- Passes a return spring's push to the plunger of a foot pump, and ends the pump's stroke.
- Plunger: 11.95 mm, with a 15.5 mm head that rests on the cap's top face.
- Spring: 25 mm outside, 19.8 mm inside. It presses up from below with about 200 N and must stay centred.
- Pump barrel: below, on the same axis, 17.8 mm outside, its mouth opened to 13.4 mm. At the end of the stroke the cap must land on it, with 9 mm between the barrel's top and the plunger's head.
- Pedal: a steel channel, hinged on the plunger's head. When it is fully up, its two cheeks meet the rim of the cap's top face.
- Worst load: 6.5 kN, when someone stands on the pedal.
- Splashed and gritty; 3,000 a year.

The 9 mm between barrel and plunger head is split into a 3 mm flange and a 6 mm hub. The flange, 26 mm across, covers the spring's end. The hub hangs inside the spring and centres it.

I give the hub the barrel's own diameter, 17.8 mm, so that the two meet over the whole rim. That ring, from 13.4 to 17.8 mm, has 108 mm², and 6.5 kN gives 60 MPa. Under the plunger's head the ring is smaller, 74 mm², and bears 88 MPa. Free-cutting steel takes both.

The force goes straight down through the hub, so the thin flange carries only the spring and, with the pedal up, the pedal's cheeks. These press no harder than the spring pushes back, under 200 N, which 3 mm of steel takes easily.

The 12.1 mm bore slips over the plunger by hand; the spring then holds the cap against the head, with no fastening. It is turned from bar in one set-up, tumbled and zinc-plated.

The part in CadQuery (millimetres):

```python
"""Spring cap."""

import cadquery as cq

BARREL_D = 17.8
CAP_D = 26
CAP_T = 3
CAP_HUB = 6
CAP_BORE = 12.1

# the hub meets the barrel at the end of the stroke
result = (
    cq.Workplane("XY", origin=(0, 0, -CAP_HUB - CAP_T))
    .circle(BARREL_D / 2)
    .extrude(CAP_HUB)
    .union(cq.Workplane("XY", origin=(0, 0, -CAP_T)).circle(CAP_D / 2).extrude(CAP_T))
    .cut(
        cq.Workplane("XY", origin=(0, 0, -CAP_HUB - CAP_T))
        .circle(CAP_BORE / 2)
        .extrude(CAP_HUB + CAP_T)
    )
)
```
